A locker door on a delivery robot should close quietly against a flat steel frame, round an opening of 219 x 165 mm with 12 mm corners. When shut, the door's flat plate stands 3 mm before the frame and overlaps the opening by 9 mm above and below; the hinge axis lies 161 mm from the opening's middle and 295 mm from the lock, where the part may add no more than 10 N to the effort of closing. It is squeezed at every delivery, indoors, and 400 are needed a year.

Closing force decides this part, because a stiff seal would keep the door from latching. I choose soft open-cell foam that pushes back with 4 kPa at most.

The ring is 4 mm thick, so the 3 mm gap squeezes it by 1 mm, a quarter. It is 5 mm wide and stays within the 9 mm overlap. Its area is about 3,800 mm², which gives 3,800 x 0.004 = 15 N over the whole ring. At the lock that is 15 x 161/295 = 8 N, under the limit.

The inner edge follows the opening, with the same 12 mm corners, so nothing hangs into the way of a box. A steel-rule die cuts the ring in one piece from self-adhesive sheet. There is no joint to lift at a corner, and the fitter lays it round the opening's edge.

The part in FreeCAD (millimetres):

```python
"""Top gasket."""

import FreeCAD as App
import Part
from FreeCAD import Vector

DOOR_ROWS = [(505, 753), (756, 965), (968, 1157)]
OPENING_U, OPENING_R, OPENING_IN = (35, 254), 12, 12
GASKET_W, GASKET_T = 5, 4  # open-cell polyurethane foam of 4 kPa at most, squeezed a quarter: 8 N at the lock


def centred(length, width, r, thickness):
    """A rectangular plate with one corner radius."""
    plate = Part.makeBox(length, width, thickness, Vector(-length / 2, -width / 2, 0))
    corners = [e for e in plate.Edges if e.BoundBox.ZLength > thickness / 2]
    return plate.makeFillet(r, corners)


OPENING_W = OPENING_U[1] - OPENING_U[0]


def opening_h(row):
    return DOOR_ROWS[row][1] - DOOR_ROWS[row][0] - 2 * OPENING_IN


row = 2

ring = centred(OPENING_W + 2 * GASKET_W, opening_h(row) + 2 * GASKET_W, OPENING_R + GASKET_W, GASKET_T)
ring = ring.cut(centred(OPENING_W, opening_h(row), OPENING_R, GASKET_T))

result = ring
Part.show(result)
```
